This panel closes one end of a tabletop foosball box and contains the goal. Heights are from its lower edge, sideways positions from its middle.

Requirements:
- Fit between two walls 530 mm apart. Their 4 mm screws enter its end edges by 25 mm, 21 and 94 mm up, 7.5 mm from the outer face.
- Hold the edge of a 4 mm pitch board, whose top is 47 mm up and which enters the panel by 5.5 mm.
- Let a 35 mm ball roll off the pitch and out, through a goal about a third of the pitch wide.
- Carry a ball tray on the outer face by two 3.5 mm screws, 15 mm up, at 205 mm to the right and 115 mm to the left, seen from outside. They enter by 11 mm, and each may be pulled with 400 N.
- Carry a score rail, 146 by 15 mm, on the top edge over the goal, by two 3 mm screws at ±65 mm that enter by 14 mm.
- Nothing may stand out from the inner face, as a figure sweeps 5 mm from it.
- 60,000 a year.

Screws enter this panel from three directions, so the board must be thick enough for all of them. I use 15 mm film-faced MDF, routed and then drilled in a jig. The tray screws' pilots are 12 mm deep and leave 3 mm to the inner face. Their hold at 400 N is to be tested. The corner screws run along the middle of the edge, in 2.8 mm pilots 28 mm deep.

The goal is a window 174 mm wide, from 40 to 93 mm up, with 6 mm corners that a router can cut. Its sill is 7 mm below the pitch surface, so the ball can't stop on it. Above the pitch, 46 mm is open, 11 more than the ball.

The panel is 115 mm high, which leaves a 22 mm lintel. The rail's screws stand over the window, and their 16 mm pilots leave 6 mm of board below them. 

A groove 4.5 mm wide and 6 mm deep takes the pitch board with a little play.

The part in FreeCAD (millimetres):

```python
"""End panel, lying on its outer face: x runs sideways from its middle, y up from its lower edge, z from the outer face to the inner."""

import FreeCAD as App
import Part
from FreeCAD import Vector

WIDTH = 560
BOARD = 15
INNER_W = WIDTH - 2 * BOARD
END_H = 115
GOAL_W, GOAL_H, GOAL_R, SILL = 174, 53, 6, 40
FIELD_TOP = 47
FIELD_T = 4
FIELD_UP = FIELD_TOP - FIELD_T
GROOVE_W = FIELD_T + 0.5
GROOVE_DEEP = 6
CORNER_UP = (21, 94)
CORNER_PILOT = 2.8
CORNER_PILOT_DEEP = 28
TRAY_FROM = -195
TRAY_TO = 105
EAR_L = 20
EAR_UP = 15
EAR_PILOT = 2.5
EAR_PILOT_DEEP = 12
EAR_YS = (TRAY_FROM - EAR_L / 2, TRAY_TO + EAR_L / 2)
RAIL_SCREW_YS = (-65, 65)
RAIL_PILOT = 2
RAIL_PILOT_DEEP = 16


def end_pilots():
    """Place, way, diameter and depth of the end panel's screw holes."""
    corners = [(Vector(s * INNER_W / 2, y, BOARD / 2), Vector(-s, 0, 0), CORNER_PILOT, CORNER_PILOT_DEEP) for s in (-1, 1) for y in CORNER_UP]
    rail = [(Vector(x, END_H, BOARD / 2), Vector(0, -1, 0), RAIL_PILOT, RAIL_PILOT_DEEP) for x in RAIL_SCREW_YS]
    tray = [(Vector(x, EAR_UP, 0), Vector(0, 0, 1), EAR_PILOT, EAR_PILOT_DEEP) for x in EAR_YS]
    return corners + rail + tray


goal = Part.makeBox(GOAL_W, GOAL_H, BOARD, Vector(-GOAL_W / 2, SILL, 0))
goal = goal.makeFillet(GOAL_R, [e for e in goal.Edges if e.BoundBox.ZLength > BOARD / 2])
groove = Part.makeBox(
    INNER_W, GROOVE_W, GROOVE_DEEP, Vector(-INNER_W / 2, FIELD_UP, BOARD - GROOVE_DEEP)
)

end = Part.makeBox(INNER_W, END_H, BOARD, Vector(-INNER_W / 2, 0, 0)).cut(goal).cut(groove)
for at, way, d, deep in end_pilots():
    end = end.cut(Part.makeCylinder(d / 2, deep, at, way))

result = end
Part.show(result)
```
